Design the part that seals a fixed divider in a vane actuator's chamber: against the 18 mm bore, which widens to 18.6 mm at mid-length over 1 mm each way, against both end walls at 5.5 mm from the middle, which meet the bore in a 0.8 mm radius, and against an 8.8 mm steel hub that turns up to 190° each stroke. It lies in a groove 1.9 mm wide whose floors stand 5.4 and 8.0 mm from the axis and 4.5 mm either side of the middle, and passes round two 2.4 mm pins, 6.7 mm from the axis, in 4.4 mm pockets. It must hold up to 1.05 MPa from either side in greased air and still let the actuator start at 0.2 MPa; 6,000 a year.

Starting at 0.2 MPa asks for little drag, and 1.05 MPa for a sure seal, so squeeze and contact width are set apart.

The frame is compression moulded in NBR of 60 Shore A. Its section is 1.2 x 1.2 mm in a space of 1.0, which squeezes it by 17%. In the 1.9 mm groove it has 0.7 mm to spread sideways. On the hub's side, the only one that slides, the section narrows to a crest 0.25 mm wide; the other three sides stay flat.

The outside is 0.15 mm larger than the chamber all round and swells at mid-length to fill the wider mouth there. Without that swell air would leak past at the seam. Eyes of 3.8 mm close round the pins and keep the frame from being pushed out of its groove.

One mould half forms the whole outside with the crest, the other the window, so the flash falls on the side faces' edges and not on a sealing line. The eyes' 2.4 mm bores lie across the mould's opening, so a core pin at each end forms them and is drawn endwise before the mould opens. The crest is an undercut of 0.475 mm in its half, from which the soft frame is peeled once the window's core is out.

The part in CadQuery (millimetres):

```python
"""Divider seal. The side that the hub slides on is narrowed to a crest; drawn unsqueezed."""

import cadquery as cq

CHAMBER_D, CHAMBER_L, CHAMBER_R = 18, 11, 0.8
MOUTH_D, MOUTH_L = 18.6, 1  # lead-in of each half of the chamber; the seal swells to fill the two at the seam
HUB_D = 8.8
CREST_W = 0.25
DIVIDER_PIN_D = 2.4
DIVIDER_PIN_R = (CHAMBER_D + HUB_D) / 4
FRAME_W = 1.2
FRAME_T = 1.2
EYE_D = 3.8
FRAME_SQUEEZE = 0.15
FRAME_SPAN, FRAME_L = (CHAMBER_D - HUB_D) / 2 + 2 * FRAME_SQUEEZE, CHAMBER_L + 2 * FRAME_SQUEEZE


def chamber_section(plane, inner, beyond):
    """The chamber's outline in a radial plane, from the inner radius outward, and so far beyond its walls."""
    wall, end = CHAMBER_D / 2 + beyond, CHAMBER_L / 2 + beyond
    corner = CHAMBER_R + beyond
    return (
        cq.Workplane(plane)
        .moveTo(inner, -end)
        .lineTo(wall - corner, -end)
        .tangentArcPoint((wall, -end + corner), relative=False)
        .lineTo(wall, -MOUTH_L)
        .lineTo(MOUTH_D / 2 + beyond, 0)
        .lineTo(wall, MOUTH_L)
        .lineTo(wall, end - corner)
        .tangentArcPoint((wall - corner, end), relative=False)
        .lineTo(inner, end)
        .close()
    )


def seal_frame(width, thick, eye):
    """The divider seal's shape: a frame in the radial plane, with an eye round each pin."""
    window = cq.Workplane("XY", origin=(0, DIVIDER_PIN_R, 0)).box(
        2 * width, FRAME_SPAN - 2 * thick, FRAME_L - 2 * thick
    )
    frame = (
        chamber_section("YZ", HUB_D / 2 - FRAME_SQUEEZE, FRAME_SQUEEZE)
        .extrude(width / 2, both=True)
        .cut(window)
    )
    for end in (-1, 1):
        eye_centre = (0, DIVIDER_PIN_R, end * (FRAME_L - thick) / 2)
        frame = frame.union(cq.Workplane("XY", origin=eye_centre).cylinder(thick, eye / 2))
    pins = cq.Workplane("XY", origin=(0, DIVIDER_PIN_R, 0)).circle(DIVIDER_PIN_D / 2).extrude(FRAME_L, both=True)
    return frame.cut(pins)


seal = seal_frame(FRAME_W, FRAME_T, EYE_D).edges("|Z and <Y").chamfer((FRAME_W - CREST_W) / 2)

result = seal
```
